The chamber of a dry vacuum pump, 3,000 a year, houses an iron rotor 85.85 mm across and 80 mm long, which turns clockwise at 1,725 rpm and throws four graphite vanes against a 100 mm bore. Seen from the fan end and measured from the bore's centre, the rotor's axis is 7 mm up; R 3/4 pipes enter from above at 66 mm right (intake) and left (exhaust), 81 mm up; each end plate, one on a 0.15 mm gasket for end clearance, has eight M6 bolts (from 22.5°) and two 5 mm dowels (45° and 135°) on a 115 mm circle; and the fan guard has four M5 screws 61 mm to either side, 72 mm up and 58 mm down. Nearly 750 W of heat leaves in air blown lengthwise, the inside falls to 65 mbar absolute, and the foot below leaves 73 mm of room.

Graphite vanes can rub straight on honed iron, so a sand casting in grey iron is its own liner. Aluminium would need one, and when warm it would outgrow the iron rotor. The body is ground to the rotor's 80 mm, and the gasket alone makes the clearance.

The barrel's wall is about 15 mm, which leaves 4.5 mm of iron between the bore and the M6 threads. The inlet pocket runs down the right side, where the cells grow. The outlet sits high on the left, so a cell is compressed before it meets exhaust air, which saves power at full vacuum. The pockets are 28 and 22 mm wide, so the vanes stay supported on both sides of them.

A 19 mm hole below each pipe meets a cross hole drilled from the side and closed by a plug. Fins 5.2 mm thick at mid-length run lengthwise, along both the air stream and the pattern's draw.

CAD program (CadQuery, mm):

```python
"""Body."""

import cadquery as cq
from math import atan2, cos, degrees, hypot, radians, sin, sqrt, tan

DRAFT = 1
SLOPE = tan(radians(DRAFT))
PORT_D = 26.44
PORT_CORE = 24.2
PORT_TAP, PORT_DRILL, PASSAGE_D, PASSAGE_X = 16.5, 19.5, 19, 64
BORE_D = 100
LENGTH = 80
OFFSET = 7
POCKET_DEEP, INLET_W, INLET_FROM, INLET_TO = 8, 28, -35, 55
OUTLET_W, OUTLET_AT = 22, 130  # a cell opens at 0.57 of its volume, so that 750 W turn the pump at full vacuum
CROSS_DEEP = {1: 50, -1: 38}  # the holes behind the plugs, on the inlet and the outlet side
BARREL_R, FIN_R, FIN_T, FIN_CORNER, FIN_FLOOR = 65, 88, 5.2, 8, -70  # fins end as thick as iron will run
SIDE_FIN_PITCH, TOP_FIN_PITCH, FINS = 16, 15, 7
PORT_X, PORT_TOP, PORT_W, PORT_SIDE = 66, 81, 40, 85.5
PLUG_Y = 33
PLUG_PAD_D = 38
PLUG_FACE = 88
EYE_PAD_W, EYE_D, EYE_DEEP, EYE_TOP, EYE_SEAT, EYE_SEAT_W = 22, 8, 15, 87, 85.4, 24  # milled flat for a DIN 580 M8 eye bolt
EAR_X, EAR_Y, EAR_R, EAR_SCREW = 61, 65, 7.5, 5
BOLTS = 8
BOLT_R = 57.5
BOLT_D = 6
TAP_DEEP = 14
DOWEL_HOLE = 4.99
DOWEL_L = 16
DOWEL_ANGLES = (45, 135)
BOLT_ANGLES = [360 / BOLTS * (k + 0.5) for k in range(BOLTS)]
BOLT_AT, DOWEL_AT = ([(BOLT_R * cos(radians(a)), BOLT_R * sin(radians(a))) for a in angles] for angles in (BOLT_ANGLES, DOWEL_ANGLES))
EAR_AT = [(x, y) for x in (-EAR_X, EAR_X) for y in (-EAR_Y, EAR_Y)]
BODY_EARS = [(x, y + OFFSET) for x, y in EAR_AT]


def outline(points):
    """A sketch through (x, y) or (x, y, corner radius)."""
    sketch = cq.Sketch().polygon([p[:2] for p in points] + [points[0][:2]])
    for x, y, radius in (p for p in points if len(p) == 3):
        sketch = sketch.reset().vertices(cq.NearestToPointSelector((x, y, 0))).fillet(radius)
    return sketch.reset()


def turned(points):
    """A solid about z from its half section."""
    return cq.Workplane("XZ").placeSketch(outline(points)).revolve(360, (0, 0, 0), (0, 1, 0))


def polar(radius, angle):
    return radius * cos(radians(angle)), radius * sin(radians(angle))


def port_pockets():
    r = BORE_D / 2
    inner, outer = r - POCKET_DEEP, r + POCKET_DEEP
    middle = (INLET_FROM + INLET_TO) / 2
    tip_r, tip = hypot(r, POCKET_DEEP), degrees(atan2(POCKET_DEEP, r))  # ends of the round-ended inlet slot
    inlet = (
        cq.Workplane("XY")
        .moveTo(*polar(inner, INLET_FROM))
        .threePointArc(polar(inner, middle), polar(inner, INLET_TO))
        .threePointArc(polar(tip_r, INLET_TO + tip), polar(outer, INLET_TO))
        .threePointArc(polar(outer, middle), polar(outer, INLET_FROM))
        .threePointArc(polar(tip_r, INLET_FROM - tip), polar(inner, INLET_FROM))
        .close()
        .extrude(INLET_W / 2, both=True)
    )
    x, y = polar(r, OUTLET_AT)
    outlet = (
        cq.Workplane("XY")
        .center((x - r) / 2, y)
        .slot2D(x + r + 2 * POCKET_DEEP, 2 * POCKET_DEEP)
        .extrude(OUTLET_W / 2, both=True)
    )
    return inlet.union(outlet)


def body_casting(stock=0):
    """The body's outside, drafted both ways from its middle."""
    half = LENGTH / 2 + stock
    fins = (
        cq.Sketch()
        .rect(2 * FIN_R + 4, (FINS - 1) * SIDE_FIN_PITCH + FIN_T)
        .rect((FINS - 1) * TOP_FIN_PITCH + FIN_T, 2 * FIN_R + 4)
    )
    for angle, pitch in ((0, SIDE_FIN_PITCH), (90, TOP_FIN_PITCH)):  # round-bottomed gaps leave the fins
        gap = pitch - FIN_T
        across = [(k + 1 - FINS / 2) * pitch for k in range(FINS - 1)]
        gaps = [(way * (sqrt((BARREL_R + 1 + gap / 2) ** 2 - y * y) + FIN_R / 2), y) for way in (1, -1) for y in across]
        if angle == 90:
            gaps = [(y, x) for x, y in gaps]
        fins = fins.push(gaps).slot(FIN_R, gap, angle, mode="s").reset()
    floor = (
        cq.Workplane("YZ")
        .placeSketch(outline([(FIN_FLOOR, 0), (FIN_FLOOR + 1.5 * SLOPE * LENGTH, LENGTH), (-2 * FIN_R, LENGTH), (-2 * FIN_R, 0)]))
        .extrude(FIN_R, both=True)
    )
    casting = (
        cq.Workplane("XY")
        .placeSketch(fins.clean())
        .extrude(half, taper=DRAFT)
        .intersect(turned([(0, 0), (FIN_R - 0.2, 0), (FIN_R - 2, LENGTH / 2 - 1, FIN_CORNER), (BARREL_R + 4, LENGTH / 2 - 1), (BARREL_R + 3.5, half), (0, half)]))
        .cut(floor)
        .mirror("XY", union=True)
    )
    # pad for a lifting eye
    eye_pad = cq.Workplane("XZ", origin=(0, BORE_D / 2, 0)).rect(2 * TOP_FIN_PITCH, EYE_PAD_W).extrude(BORE_D / 2 - EYE_TOP)

    # port boss
    w, root = PORT_W / 2, TOP_FIN_PITCH * (FINS // 2)
    side = (
        cq.Workplane("XZ", origin=(0, SIDE_FIN_PITCH, 0))
        .placeSketch(outline([(root, -w / 2), (PORT_X - 10, -w, 16), (PORT_SIDE - 0.5, -w, 4), (PORT_SIDE, 0), (PORT_SIDE - 0.5, w, 4), (PORT_X - 10, w, 16), (root, w / 2)]))
        .extrude(SIDE_FIN_PITCH - PORT_TOP - stock)
    )
    plug_pad = cq.Workplane("YZ", origin=(PORT_X, PLUG_Y, 0)).circle(PLUG_PAD_D / 2).extrude(PLUG_FACE + stock - PORT_X)

    # bosses for the guard's screws
    upper_ear = cq.Workplane("XY", origin=(EAR_X, OFFSET + EAR_Y, 0)).circle(EAR_R + 0.5).extrude(half, taper=DRAFT)
    x, y, top = EAR_X + EAR_R + 0.5, OFFSET - EAR_Y - EAR_R - 0.5, -SIDE_FIN_PITCH * (FINS // 2)
    lower_ear = (
        cq.Workplane("XY")
        .placeSketch(outline([(root, y), (x, y, EAR_R), (x, top), (root, top)]))
        .extrude(half, taper=DRAFT)
    )
    side = side.union(plug_pad).union(upper_ear).union(lower_ear)
    return casting.union(eye_pad).union(side).union(side.mirror("YZ"))


body = (
    body_casting()
    .cut(cq.Workplane("XY").circle(BORE_D / 2).extrude(LENGTH, both=True))
    .cut(port_pockets())
)
for way in (1, -1):
    end = cq.Workplane("XY", origin=(0, 0, way * LENGTH / 2))
    port = cq.Workplane("XZ", origin=(way * PORT_X, PORT_TOP, 0))
    passage = cq.Workplane("XZ", origin=(way * PASSAGE_X, PORT_TOP, 0))
    plug = cq.Workplane("YZ", origin=(way * PLUG_FACE, PLUG_Y, 0))
    body = (
        body
        .cut(end.pushPoints(BOLT_AT).circle(BOLT_D / 2).extrude(-way * TAP_DEEP))
        .cut(end.pushPoints(DOWEL_AT).circle(DOWEL_HOLE / 2).extrude(-way * (DOWEL_L / 2 + 1)))
        .cut(port.circle(PORT_D / 2).extrude(PORT_TAP))
        .cut(port.circle(PORT_CORE / 2).extrude(PORT_DRILL))
        .cut(passage.circle(PASSAGE_D / 2).extrude(PORT_TOP - PLUG_Y))
        .cut(plug.circle(PORT_D / 2).extrude(-way * PORT_TAP))
        .cut(plug.circle(PORT_CORE / 2).extrude(-way * CROSS_DEEP[way]))
    )
body = (
    body
    .cut(cq.Workplane("XY", origin=(0, 0, LENGTH / 2)).pushPoints(BODY_EARS).circle(EAR_SCREW / 2).extrude(-TAP_DEEP))
    .cut(cq.Workplane("XZ", origin=(0, EYE_SEAT, 0)).circle(EYE_D / 2).extrude(EYE_DEEP))
    .cut(cq.Workplane("XY", origin=(0, EYE_SEAT, 0)).box(BORE_D, FIN_R, EYE_SEAT_W, centered=(True, False, True)))
)

result = body
```
